Each of the four legs that hold a telescope's secondary mirror is a 25 mm square steel tube with a 3 mm wall, leaning inward by 16.5°, and needs a foot. The foot stands on a post 102 mm wide and 38 mm thick, at one corner 45 mm, with a 12 mm spacer between, and on two of the posts a 3 mm plate as well. Two M8 x 35 hexagon bolts hold it, 33 mm either side of the middle, and must still enter the post by 9 mm or more. With the tube near the horizon a leg pulls or pushes with about 150 N, and any give there tilts the secondary. The truss comes off for service outdoors, so a spanner must reach the bolts. Twenty feet a year.

The leg is steel and needs a weld, so the foot is a laser-cut S235 plate, 40 x 102 mm, which covers a 38 mm post with 1 mm over on each long side.

Stiffness sets the thickness. Taken as a beam between its bolts, 66 mm apart, a 10 mm plate bends by 150 x 66³ / (48 x 210,000 x 3,333) = 0.0013 mm. At 5 mm it would be eight times that, and the weld would warp it more. The bolts allow no more than 11 mm: 35 less 12 of spacer, 3 of plate and 9 of thread. At 10 mm they enter two of the posts by 10 mm and the others by 13 mm.

The 9 mm holes give the welded truss some room to settle on its four posts. Between the leg's side and a bolt's head there is about 13 mm, enough for a spanner.

The model, in CadQuery:

```python
"""Truss foot."""

import cadquery as cq

CLEARANCE = {3: 3.4, 4: 4.5, 5: 5.5, 6: 6.6, 8: 9, 10: 11, 12: 13.5}

POST_T = 38
POST_W = 102
FOOT_BOLTS = [(0, -33), (0, 33)]
FOOT_T = 10

result = (
    cq.Workplane("XY")
    .box(POST_T + 2, POST_W, FOOT_T, centered=(True, True, False))
    .edges("|Z")
    .fillet(2)
    .faces(">Z")
    .workplane(origin=(0, 0, FOOT_T))
    .pushPoints(FOOT_BOLTS)
    .hole(CLEARANCE[8])
)
```
